When the drone is packed, each arm must be held by something on its neighbour's hinge. This part does that, and swings out of the way in flight.

It turns about a vertical axis through a lug on the hinge, 11 mm round, 10 mm high, with a 4.1 mm bore. Take the lug's middle as zero. Stowed, the part points along -x. After a 144 degree swing, clockwise from above, it meets the neighbour's arm, a 30 mm round tube that passes level with the lug's middle, 50 mm from the axis and square to the part.

The hinge has two ribs to stop against, reaching 13 mm above and below the middle: one at x -14 ends at y -2.5, one at x 2.6 ends at y -6. The part should stay where it is put. The arm weighs about 1 kg and the pickup jolts at 3 g, so expect 30 N. It is opened and closed daily, by hand. We need 18,000 a year.

The tube has to snap in by hand and hold against 30 N, so I use a C with a 30.4 mm bore and a 26 mm mouth. Each jaw springs 2 mm. With 4.4 mm thick jaws, free over about 19 mm, the strain is 1.5 × 4.4 × 2 / 19², close to 4%. Glass-filled nylon would crack at that, so it is plain PA6, injection moulded flat. Flared lips lead the tube in. The holding force is still to be tested.

The plate is 5 mm thick, with pockets from both faces that leave a 2.4 mm web and ribs.

At the axis two 11 mm barrels straddle the lug. Their gap is 11.45 mm: 10 for the lug, 0.8 for a flat washer and 0.65 for a wave washer, whose friction keeps the clip where it is put. The bolt's head and nut are sunk in the barrels. A heel on each barrel meets the second rib after 144 degrees, and stowed the plate lies on the first.

CAD program (build123d, mm):

```python
"""Stowage clip."""

import functools
import math
from collections import namedtuple
from build123d import *

UP = (0, 0, 1)
DOWN = (0, 0, -1)
EAST = (1, 0, 0)
SOUTH = (0, -1, 0)
BOTH = (-1, 1)
PITCH = {3: 0.5, 4: 0.7, 5: 0.8, 6: 1}
DRAFT = 0.6  # mouldings
Drilled = namedtuple("Drilled", "at along d depth kind", defaults=["plain"])  # kind: plain, ream, tap (through) or blind tap


def polar(radius, angle):
    return radius * math.cos(math.radians(angle)), radius * math.sin(math.radians(angle))


def slope(length, angle=DRAFT):
    return length * math.tan(math.radians(angle))


TUBE_D = 30
BLOCK_TOP = 21.5
FORK_Z = 14
HEEL_R = 2
CLIP_AT, CLIP_T, CLIP_REACH, CLIP_SWING, CLIP_BARREL = (4, 28), 5, 50, 144, 11
CLIP_MOUTH, CLIP_LUG_Z, CLIP_HEAD_Z, CLIP_NUT_Z, CLIP_CORE = 26, 5, 17.5, -16.5, (3.3, 3.8)
CLIP_STOPS = [(-10, CLIP_AT[1] - CLIP_T / 2), (6.6, 22)]  # ribs on which it lies stowed and swung out; they and CLIP_AT, the lug's middle, count from the hinge's own zero
CLIP_SPRING, CLIP_WASHER = (4.3, 9, 0.65), (4.3, 9, 0.8)  # above and below its lug; the first is the room that a spring washer's waves fill


def mirrored(half):
    """A closed outline from its half at +y."""
    return [*half, *[(x, -y) for x, y in reversed(half)]]


def outline(points, plane=Plane.XY, radius=0, inset=0):
    """A polygon on a plane, set in by inset, with its corners rounded."""
    if sum(a[0] * b[1] - a[1] * b[0] for a, b in zip(points, [*points[1:], points[0]])) < 0:
        points = points[::-1]
    corners = [Vector(*p) for p in points]
    inward = [Vector(0, 0, 1).cross(b - a).normalized() for a, b in zip(corners, [*corners[1:], corners[0]])]
    corners = [c + (inward[k - 1] + inward[k]) * (inset / (1 + inward[k - 1].dot(inward[k]))) for k, c in enumerate(corners)]
    with BuildSketch(plane) as sketch:
        Polygon(*corners, align=None)
        if radius:
            fillet(sketch.vertices(), radius)
    return sketch.sketch


def oblong(x0, x1, y0, y1):
    return [(x0, y0), (x1, y0), (x1, y1), (x0, y1)]


def peg(at, along, d, length, end=None, mode=Mode.ADD):
    """A cylinder, or a cone that ends at the diameter end, from a point along a direction."""
    base = (Align.CENTER, Align.CENTER, Align.MIN)
    with Locations(Plane(origin=at, z_dir=along)):
        if end is None:
            Cylinder(d / 2, length, align=base, mode=mode)
        else:
            Cone(d / 2, end / 2, length, align=base, mode=mode)


def hollow(at, along, d, length, end=None):
    peg(at, along, d, length, end, Mode.SUBTRACT)


def spun(profile, mode=Mode.ADD):
    """Revolves (radius, z) points about Z."""
    revolve(outline(profile, Plane.XZ).faces(), Axis.Z, mode=mode)


def tapered(points, plane, length, angle, radius=0, inset=0, mode=Mode.ADD):
    """A prism over a polygon whose sides lean in by angle."""
    loft([outline(points, plane, radius, inset), outline(points, plane.offset(length), radius, inset + slope(abs(length), angle))], ruled=True, mode=mode)


def drill(holes):
    """Cuts a list of holes. A blind thread's drill runs three pitches deeper and ends in its point."""
    cutters = []
    for hole in holes:
        profile = [(0, -0.5), (hole.d / 2, -0.5), (hole.d / 2, hole.depth), (0, hole.depth)]
        if hole.kind == "blind tap":
            core, deep = hole.d - PITCH[hole.d], hole.depth + 3 * PITCH[hole.d]
            profile[3:] = [(core / 2, hole.depth), (core / 2, deep), (0, deep + 0.3 * core)]
        with BuildPart(mode=Mode.PRIVATE) as cutter:
            spun(profile)
        cutters.append(Plane(origin=hole.at, z_dir=hole.along) * cutter.part)
    add(cutters, mode=Mode.SUBTRACT)


CLIP_HOLES = [Drilled((0, 0, CLIP_HEAD_Z), DOWN, 4.1, CLIP_HEAD_Z - CLIP_NUT_Z)]


def sunk_bolt(x, y, d, head_z, nut_z):
    """Pockets for the head and the nut of an upright bolt."""
    head, flats = {4: (7.4, 7.2), 5: (10, 8.2)}[d]
    hollow((x, y, head_z), UP, head, BLOCK_TOP - head_z, head + 0.2)
    tapered([polar(flats / math.sqrt(3), 60 * k) for k in range(6)], Plane((x, y, nut_z)), -BLOCK_TOP - nut_z, -1, mode=Mode.SUBTRACT)


@functools.cache
def clip_moulding():
    """A ribbed C that swings out to hold the neighbouring arm's tube when the arms are folded. Its two barrels straddle the hinge's lug."""
    half, jaw, high = CLIP_T / 2, TUBE_D / 2 + 0.2, BLOCK_TOP
    heel = (CLIP_AT[1] - CLIP_STOPS[1][1] + slope(CLIP_LUG_Z) - HEEL_R) / math.sin(math.radians(CLIP_SWING - 90))
    gap = oblong(-CLIP_BARREL / 2 - 0.5, CLIP_BARREL, -CLIP_LUG_Z - CLIP_WASHER[2], CLIP_LUG_Z + CLIP_SPRING[2])
    with BuildPart() as clip:
        centre = Plane.XZ.shift_origin((-CLIP_REACH, 0, 0))
        tapered(mirrored([(0, high - 0.3), (-8, high - 0.3), (-24, 15), (-40, 15)]), Plane.XZ, half, 1)
        peg(centre.origin, SOUTH, 2 * jaw + 8.8, half, 2 * jaw + 8.6)
        for j in BOTH:  # flared lips lead the tube in
            tapered([(-9, j * 12.2), (-21.5, j * 17.6), (-20.5, j * 21), (-7, j * 16)], centre, half, 1, 1.2)
        hollow(centre.origin, SOUTH, 2 * jaw, half, 2 * jaw + 0.2)
        tapered(mirrored([(0, CLIP_MOUTH / 2), (-10, CLIP_MOUTH / 2), (-22, 18)]), centre, half, -1, mode=Mode.SUBTRACT)
        mirror(about=Plane.XZ)
        peg((0, 0, -high), UP, CLIP_BARREL, 2 * high)
        for j in BOTH:
            with BuildPart() as rib:  # a heel on each barrel stops its swing
                tapered(oblong(-HEEL_R, HEEL_R, j * (CLIP_LUG_Z + 2), j * FORK_Z), Plane.XZ, -heel - HEEL_R, 1, inset=-slope(heel, 1))
                fillet(rib.edges().filter_by(Axis.Z).group_by(Axis.Y)[-1], HEEL_R - 0.05)
            tapered(gap, Plane.XZ, j * CLIP_BARREL, -DRAFT, mode=Mode.SUBTRACT)
            hollow((0, 0, 0), (0, 0, j), CLIP_CORE[0], high, CLIP_CORE[1])
            with BuildSketch(Plane(origin=(-18.5, j * half, 0), x_dir=EAST, z_dir=(0, -j, 0))):
                with GridLocations(7.6, 9, 3, 3):
                    Rectangle(5.8, 7)
            extrude(amount=half - 1.2, taper=2, mode=Mode.SUBTRACT)
        sunk_bolt(0, 0, 4, CLIP_HEAD_Z, CLIP_NUT_Z)
    return clip.part


blank = clip_moulding()
holes = CLIP_HOLES

with BuildPart() as piece:
    add(blank)
    drill(holes)

result = piece.part
```
